- One on each side of a drone's camera: the hand grip, the pivot pin and the end stop of its tilt.
- Datum: the knob's inner face, z = 0, with the camera toward -z.
- Bracket cheek: 2 mm thick, just under the datum, with a 5.2 mm round hole. A recess in its outer face, with its floor at z = -1.2, lets a key 1.6 mm wide, reaching up to 5 mm from the axis, swing through 45°.
- Camera case: starts at z = -2.27 with a 3.5 mm square socket, 2.2 mm deep, and a pilot hole for a 1.7 x 10 mm screw beyond it.
- Friction to overcome: about 20 mN·m for the whole camera.
- Set with two fingers, outdoors too.
- 120,000 a year.

Three jobs share one ABS moulding. The 5 mm stem is the pivot in the cheek. A 3.4 mm square tenon, 2 mm long, turns the case, so the screw down the middle only holds the knob on. A lug 1.6 mm wide, 4.8 mm from the axis to its tip and 1.05 mm deep runs in the cheek's recess and stops the tilt at both ends.

The grip is 17 x 19 mm. A finger 9 mm from the axis needs about 20 / 9 = 2.2 N to move the camera, and the oblong shape gives it something to push on. The sides slope inward, so the knob doesn't snag.

Solid, it would be 5.5 mm thick and would sink, so I hollow it from the inner side to a thin shell round a central post. The screw's head sits deep in that post, 1.2 mm above the datum, which leaves over 4 mm of thread in the case. The hollow's corners and the post's root have 0.6 mm radii; where the stem, the tenon and the lug join on, the inside corners are sharp. The tenon can bear that, as 20 mN·m loads it to under 3 MPa. The lug takes every push against the end stops and could crack at its root, so it must get a 0.2 mm radius where it meets the stem; the 0.1 mm gap round the stem leaves room for no more. The mould parts at the rim.

The part in build123d (millimetres):

```python
"""Camera knob. Its stem points to -z and ends in a square tenon."""

import math
from build123d import *

WALL = 1.2
DRAFT = 1
CORNER_R = WALL / 2  # inside corners of the hollow, and the root of its post
SMALL_CLEAR = 2.0
CASE_W = 30
RING_GAP = 1.1
RING_SEAT_H = 0.9
PIVOT_X = CASE_W / 2 + RING_SEAT_H
CHEEK_T = 2
CHEEK_X = CASE_W / 2 + RING_GAP
KNOB_SIZE, KNOB_H, STEM_D, TENON, TENON_L = (17, 19), 5.5, 5, 3.4, 2
LUG_W, LUG_R, LUG_H = 1.6, 4.8, 1.05  # on the knob's stem; it ends the tilt both ways
KNOB_X = CHEEK_X + CHEEK_T + 0.07


def tan(angle):
    return math.tan(math.radians(angle))


def pegs(points, d, z0, z1, draft=0):
    """Round posts or pins: d across at z0, narrowing by their draft toward z1."""
    planes = [Plane((x, y, z0), z_dir=(0, 0, z1 - z0)) for x, y in points]
    height = abs(z1 - z0)
    if draft:
        return [Solid.make_cone(d / 2, d / 2 - height * tan(draft), height, p) for p in planes]
    return [Solid.make_cylinder(d / 2, height, p) for p in planes]


def block(x, y, length, width, z0, z1, draft=0):
    """A rib, pad or pocket: length by width at z0, narrowing by its draft toward z1."""
    less = 2 * abs(z1 - z0) * tan(draft)
    return Solid.make_loft([Wire.make_rect(length - s, width - s, Plane((x, y, z))) for z, s in ((z0, 0), (z1, less))], ruled=True)


def rounded(cup, radius, rim):
    """A cup or a pocket with all its edges rounded, but those of its rim, which lies at that height."""
    with BuildPart() as part:
        add(cup)
        fillet([edge for edge in part.edges() if abs(edge.center().Z - rim) > 0.01], radius)
    return part.part


stem = KNOB_X - PIVOT_X
with BuildPart() as knob:
    with BuildSketch():
        Rectangle(*KNOB_SIZE)
    extrude(amount=0.7)
    extrude(knob.faces().sort_by(Axis.Z)[-1], amount=KNOB_H - 0.7, taper=31)
    add(rounded(block(0, 0, KNOB_SIZE[0] - 2.2, KNOB_SIZE[1] - 2.2, 0, KNOB_H - WALL, 30), CORNER_R, 0), mode=Mode.SUBTRACT)
    add(pegs([(0, 0)], 5.8, 0, KNOB_H - 0.5, -DRAFT))
    fillet(knob.edges(Select.NEW), CORNER_R)
    add(pegs([(0, 0)], STEM_D, 0, -stem) + [block(0, 0, TENON, TENON, -stem, -stem - TENON_L)])
    chamfer(knob.faces().sort_by(Axis.Z)[0].edges(), 0.3)
    add([block(0, LUG_R / 2, LUG_W, LUG_R, 0, z, draft) for z, draft in ((-LUG_H, 0.6), (KNOB_H - 1, -DRAFT))])
    add(pegs([(0, 0)], 3.6, 1.2, KNOB_H, -DRAFT), mode=Mode.SUBTRACT)
    Hole(SMALL_CLEAR / 2 - 0.1)

result = knob.part
```
